Distances are behind the cross pin's axis with the gripper shut, in mm.
- Opens an underwater gripper by moving 9 forward, and shuts it by moving back. Up to 900 N either way; sea water in front at 1.5 MPa, a dry drive behind.
- Jaws: two slotted tails with a 4.4 gap between them, moved by one 5 mm pin, which also stops the rod from turning: its ends slide in two slots of the nose, 5.1 wide, which leave it 0.7 to spare at each end of its travel.
- Nose: plain bush, bore 12.06, from 12 to 18; O-rings 12 × 2 at 21 and 26, squeezed to a free bore of 11.3; housing bore 12.1.
- At 31 that bore widens to 14.5 with a square shoulder, which must stop the opening.
- Drive: an M8 screw, its thread from 43.5 to 24, turning in place.
- 30 a year.

The rod slides through seals in sea water, so it is 316, turned to 12 mm with the rear tapped M8 for the screw. The thread is 21 mm deep, because shut the screw stands 19 mm inside; at full opening 10 mm still engage.

A 14 mm collar at the rear meets the nose's shoulder after exactly 9 mm. The pin therefore never has to stop the drive in its slot. The collar cannot pass the seals, so the rod goes in from behind, and the front must not cut them. I keep the front 16.5 mm to 10.4 mm in diameter, under the seals' 11.3, and a short cone leads the full diameter in.

That front is milled to a 4 mm tongue, which leaves 0.2 mm to each jaw tail. Beside the 5 mm pin hole about 20 mm² remain: 900 / 20 = 45 MPa, well under the yield of 316. The whole rod is 48 mm long.

The part in OpenSCAD (millimetres):

```openscad
// Push rod. Goes into the nose from behind; a cone leads it into the seals.
// z runs forward, and the cross pin's axis lies at z = -4.

$fn = 96;

PIN_D = 5;
PIN_Z = -4;
ROD_D = 12;
ROD_END = -47;
TONGUE = 4;
TONGUE_L = 16.5;
TONGUE_D = 10.4;
ROD_COLLAR = [14, 3];
COLLAR_CHAMFER = 0.5;
TIP_CHAMFER = 1;
THREAD = 8;
THREAD_PITCH = 1.25;
THREAD_L = 21;
eps = 0.01;

collar = ROD_COLLAR[0] / 2;
shoulder = ROD_END + ROD_COLLAR[1];
tip = PIN_Z + 5;

// A hole up from z = 0; point: it ends in the drill's cone.
module drill(d, depth, point = false) {
    translate([0, 0, -eps])
        cylinder(d = d, h = depth + eps);
    if (point)
        rotate_extrude()
            polygon([[0, -eps], [d / 2, -eps], [d / 2, depth], [0, depth + 0.3 * d]]);
}

// A blind thread, with its core hole three pitches deeper.
module tap(size, pitch, depth) {
    drill(size, depth);
    drill(size - pitch, depth + 3 * pitch, point = true);
}

// The turned piece, from its half section.
module turned_rod() {
    rotate_extrude()
        polygon([
            [0, ROD_END],
            [collar - COLLAR_CHAMFER, ROD_END],
            [collar, ROD_END + COLLAR_CHAMFER],
            [collar, shoulder],
            [ROD_D / 2, shoulder],
            [ROD_D / 2, tip - TONGUE_L - 2],
            [TONGUE_D / 2, tip - TONGUE_L],
            [TONGUE_D / 2, tip - TIP_CHAMFER],
            [TONGUE_D / 2 - TIP_CHAMFER, tip],
            [0, tip]
        ]);
}

difference() {
    turned_rod();

    translate([0, 0, ROD_END])
        tap(THREAD, THREAD_PITCH, THREAD_L);

    // flats of the tongue
    for (s = [-1, 1])
        translate([-ROD_D, s * (TONGUE / 2 + 5) - 5, tip - TONGUE_L])
            cube([2 * ROD_D, 10, 20]);

    // cross pin
    translate([0, 0, PIN_Z])
        rotate([90, 0, 0])
            cylinder(d = PIN_D, h = TONGUE + 2 * eps, center = true);
}
```
